A quadcopter's rear bay needs a second level for radio gear, above the video transmitter. It rests on four 5 mm posts with M3 threads, at (35.5, ±14.5) and (86, ±9.5) mm from the craft's centre, x aft. Two other posts, 5 mm across, rise past it at (29, ±11.5). The deck's underside is 7 mm above the post tops. Long screws from the deck come down on the rear posts through 5 mm spacers, which press on this piece; a soft antenna holder surrounds them and wraps the rear edge. A finger may press with 30 N at x 62. Annual need: 300.

Only 7 mm lies between post tops and deck, and 5 mm of it belongs to the spacers, so the sheet is 2 mm: phenolic laminate, routed in one set-up.

The front holes are countersunk to keep the heads out of the gear. Each has an ear of 4.5 mm radius, which leaves 1.5 mm of laminate round the countersink and still misses the middle post by about 0.15 mm. The rear holes are plain, because the deck screws clamp there. The tail ends 3.1 mm past them in round corners that the soft holder can wrap.

Two windows let wires through and leave a 4 mm spine and two 3.5 mm side strips. A 30 N press makes 378 N mm at x 62. Spread over 11 mm of width that is 52 MPa. The spine takes the finger first and sees more, so I would test it.

The model, in CadQuery:

```python
"""Rear shelf. Stands on four short standoffs; the tail screws of the top plate clamp its tail through two spacers."""

import math

import cadquery as cq

PLATE_T = 2  # the shelf's sheet
EDGE_WALL = 1.5  # least laminate beside an M3 hole or its countersink
INSIDE_R = 1.2  # least inside corner, for a 2 mm cutter
M3_HOLE = 3.2
SUNK_D = 6
SINK_EAR_R = SUNK_D / 2 + EDGE_WALL
SHELF_POST = (35.5, 14.5)
TAIL_POST = (86, 9.5)
SHELF_END_R = M3_HOLE / 2 + EDGE_WALL  # the shelf's tail reaches so far past its holes' centres, inside the soft antenna holder
SHELF_END = (TAIL_POST[0] + SHELF_END_R, TAIL_POST[1] + SHELF_END_R)
SHELF_FLANK_X = 84
SHELF_EDGE = [(43, 0, 8), (33.5, 12, 0), (37, 18, 0), (44.5, 11.5, 10), (70, 11.5, 5), (75, 16, 2.5), (SHELF_FLANK_X, 16, 1),
              (SHELF_FLANK_X, SHELF_END[1], INSIDE_R), (*SHELF_END, SHELF_END_R)]
SHELF_WINDOW = [(46, 2, 1.2), (77, 2, 1.2), (77, 8, 2.5), (43.5, 8, 1.2)]


def pair(*places):
    """Each place and its mirror about the centre line."""
    return [(x, side * y) for x, y in places for side in (1, -1)]


def whole(half):
    """A symmetric outline from its half at +y."""
    return half + [(x, -y, r) for x, y, r in reversed(half) if y]


def outline(corners):
    """A plate whose corners each have a radius."""
    body = cq.Workplane("XY").polyline([corner[:2] for corner in corners]).close().extrude(PLATE_T)
    for x, y, r in corners:
        if r:
            body = body.edges(cq.selectors.NearestToPointSelector((x, y, PLATE_T / 2))).fillet(r)
    return body


def beside_ear(edge):
    """The sharp corners that a cutter can't reach, where an ear meets the shelf's edge."""
    place = edge.Center()
    return math.hypot(place.x - SHELF_POST[0], abs(place.y) - SHELF_POST[1]) < SINK_EAR_R + 0.1


ears = cq.Workplane("XY").pushPoints(pair(SHELF_POST)).circle(SINK_EAR_R).extrude(PLATE_T)
window = outline(SHELF_WINDOW)

plate = (
    outline(whole(SHELF_EDGE))
    .union(ears)
    .edges("|Z").filter(beside_ear).fillet(INSIDE_R)
    .cut(window)
    .cut(window.mirror("XZ"))
)

result = (
    plate.faces(">Z").workplane(origin=(0, 0, 0))
    .pushPoints(pair(TAIL_POST)).hole(M3_HOLE)
    .faces(">Z").workplane(origin=(0, 0, 0))
    .pushPoints(pair(SHELF_POST)).cskHole(M3_HOLE, SUNK_D, 90)
)
```
